- Holds a satellite antenna with built-in compass on top of a drone's mast.
- Measured from the mast's shoulder: a plain spigot, 5.95 mm in diameter, rises 12 mm. The mast below it is 7.9 mm thick.
- The antenna is 46 mm across with a flat underside, weighs 24 g and is stuck on.
- Its 5 mm lead leaves straight down, 20 mm from the axis.
- The compass must be turned to the aircraft's heading at assembly and then stay there.
- The holder comes off whenever the canopy is lifted over the mast.
- Nothing magnetic near the compass.
- Landing shock of 3 g, rain, spray mist; 120 a year.

Two needs pull apart: a wide face for the adhesive and a small grip on a thin spigot. The shape is therefore a 12 mm hub, 7 mm long, that flares into a 34 mm disc.

The antenna's lead sets the disc. Its inner side lies 20 - 2.5 = 17.5 mm from the axis, so a 17 mm radius leaves 0.5 mm.

The bore is 6 mm right through. At 13 mm high the piece stands 1 mm above the spigot's end, so the antenna lies on the disc and not on the mast.

An M3 set screw in the hub fixes the heading. The hub's wall is 3 mm, which takes a 3 mm screw flush. The screw must be A2 stainless, since ordinary steel would disturb the compass less than 10 mm above it, and have a nylon patch, so that it does not shake loose. Loosening it frees the antenna for service, but the heading is then lost, as nothing on the round spigot keeps it: each time the holder goes back on, the compass must be turned to the aircraft's heading again and the screw tightened before the next flight.

It is turned and reamed from 6061-T6, which does not disturb the compass, parted off at the adhesive face, and anodised.

The model, in build123d:

```python
"""Antenna dish."""

from build123d import *

DISH_H = 13
DISH_HUB = 7
DISH_HUB_D = 12
DISH_BORE = 6
DISH = ([(DISH_HUB_D, 0, 0.3), (DISH_HUB_D, DISH_HUB), (34, DISH_H - 2), (34, DISH_H)], [(DISH_BORE, 0), (DISH_BORE, DISH_H)])


def half_section(profile):
    """The closed half section (radius, z, edge break) of a turned outline."""
    outside, inside = profile
    inside = inside or [(0, outside[0][1]), (0, outside[-1][1])]
    return [(p[0] / 2, p[1], p[2] if len(p) > 2 else 0) for p in outside + inside[::-1]]


def turned(profile):
    corners = half_section(profile)
    with BuildSketch(Plane.XZ) as section:
        Polygon(*[c[:2] for c in corners], align=None)
        for r, z, size in corners:
            if size:
                corner = section.vertices().sort_by_distance((r, z, 0))[0]
                chamfer(corner, size) if size > 0 else fillet(corner, -size)
    return section.sketch


def facing(origin, way):
    return Location(Plane(origin, z_dir=way))


with BuildPart() as dish:
    revolve(turned(DISH))
    with Locations(facing((0, DISH_HUB_D / 2, DISH_HUB / 2), (0, 1, 0))):  # its set screw aims the compass
        Hole(3 / 2, DISH_HUB_D / 2)

result = dish.part
```
